Water from a small pump must leave a soft hose, 8 mm inside and 11 mm outside, as a straight jet of about 5 m/s and 25 ml/s that reaches a sleeper's pillow. This part caps the hose, which sticks out 10 mm from the housing that holds it; a valve cartridge fills the hose's bore and ends flush with it, so nothing may enter the bore. Some 13 kPa is available at that flow, rising to 29 kPa if the outlet is blocked, and the club needs one a year for indoor use with tap water.

At 13 kPa water leaves at √(2 × 13) = 5.1 m/s, so 25 ml/s needs 4.9 mm². That is a 2.5 mm bore.

I print the cap in PETG, which takes standing water and needs no tooling. It stands on the socket's rim. The passage narrows from socket to jet at 45°, so it prints without support inside. The bore is then drilled smooth, because printed ridges would break up the jet.

- **Socket:** 11.1 mm in diameter and 7 mm deep, with a small lead-in. It grips the outside of the hose and leaves 3 mm between cap and housing.
- **Hold:** a blocked outlet pushes with 0.029 × 97 mm² = 2.8 N. The glued surface is about 240 mm², so the joint is lightly loaded.
- **Body:** 13.6 mm in diameter, with 1.25 mm of wall round the hose.
- **Nose:** 6.5 mm in diameter and 5 mm long. It extends the straight bore to 5.7 mm, which steadies the jet.

The model, in CadQuery:

```python
"""Nozzle. A cap on the end of an 8 x 11 hose: socket, 45 degree funnel and jet bore."""

import cadquery as cq

HOSE_D = 11
NOZZLE_D = 13.6
NOZZLE_L = 12
NOSE_D, NOSE_L = 6.5, 5
NOZZLE_SOCKET, JET_D = 7, 2.5  # 23 to 27 ml/s at about 5 m/s, which carries 1 m from a bedside table

socket_r = (HOSE_D + 0.1) / 2
bore = (
    cq.Workplane("XZ")
    .polyline([
        (0, 0),
        (socket_r + 0.2, 0),
        (socket_r, 0.2),
        (socket_r, NOZZLE_SOCKET),
        (JET_D / 2, NOZZLE_SOCKET + socket_r - JET_D / 2),
        (JET_D / 2, NOZZLE_L + NOSE_L),
        (0, NOZZLE_L + NOSE_L),
    ])
    .close()
    .revolve(360, (0, 0), (0, 1))
)
nozzle = (
    cq.Workplane("XY")
    .circle(NOZZLE_D / 2)
    .extrude(NOZZLE_L)
    .faces(">Z")
    .workplane()
    .circle(NOSE_D / 2)
    .extrude(NOSE_L)
    .cut(bore)
)

result = nozzle
```
